Two 6000 ball bearings stand 8 mm apart in a housing, and this piece keeps their inner rings at that distance while it turns with the shaft. The rings are 15.1 mm across at their faces. Between the outer rings lies a fixed spacer with a 22.5 mm bore. The shaft is 10.005 mm at the bearings and is pressed in last, from above, with a 1 mm chamfer at its leading end; nobody can reach in to line things up by then. A nut clamps the stack with 7.5 kN. Five a year.

A plain tube would do once the shaft is in, but before that it could slide aside and block the shaft. So I add a rib round the middle, 22 mm across and 4 mm wide. In the fixed spacer's 22.5 mm bore it can shift only 0.25 mm, which the shaft's 1 mm chamfer picks up. With the shaft through the 10.1 mm bore, the piece is centred to about 0.05 mm, so the rib turns freely.

Noses of 14 mm diameter, 2 mm long on each side, touch the inner rings only and keep the rib off the outer ones. After the 0.3 mm chamfers each end has 51 mm² of face, so 7.5 kN presses with 147 MPa, which free-cutting steel bears. It is turned to 8 mm length, the same as the fixed spacer; any difference would load the bearings against each other.

The model, in FreeCAD:

```python
"""Inner spacer."""

import FreeCAD as App
import Part
from FreeCAD import Vector

fine_edge = 0.3
shoulder_bore = 22.5
bearing_gap = 8
spacer_d, spacer_bore = 14, 10.1
spacer_rib_d, spacer_nose = shoulder_bore - 0.5, 2

spacer = Part.makeCylinder(spacer_d / 2, bearing_gap)
# centres it in the outer spacer until the shaft comes
rib = Part.makeCylinder(spacer_rib_d / 2, bearing_gap - 2 * spacer_nose, Vector(0, 0, spacer_nose))
bore = Part.makeCylinder(spacer_bore / 2, bearing_gap + 2, Vector(0, 0, -1))
spacer = spacer.fuse(rib).cut(bore).removeSplitter()

# every rim but the two at the root of the rib
rims = [
    e
    for e in spacer.Edges
    if isinstance(e.Curve, Part.Circle)
    and (
        e.Curve.Radius > spacer_d / 2 + 0.01
        or abs(e.Curve.Center.z - bearing_gap / 2) > bearing_gap / 2 - 0.01
    )
]
spacer = spacer.makeChamfer(fine_edge, rims)

result = spacer
Part.show(result)
```
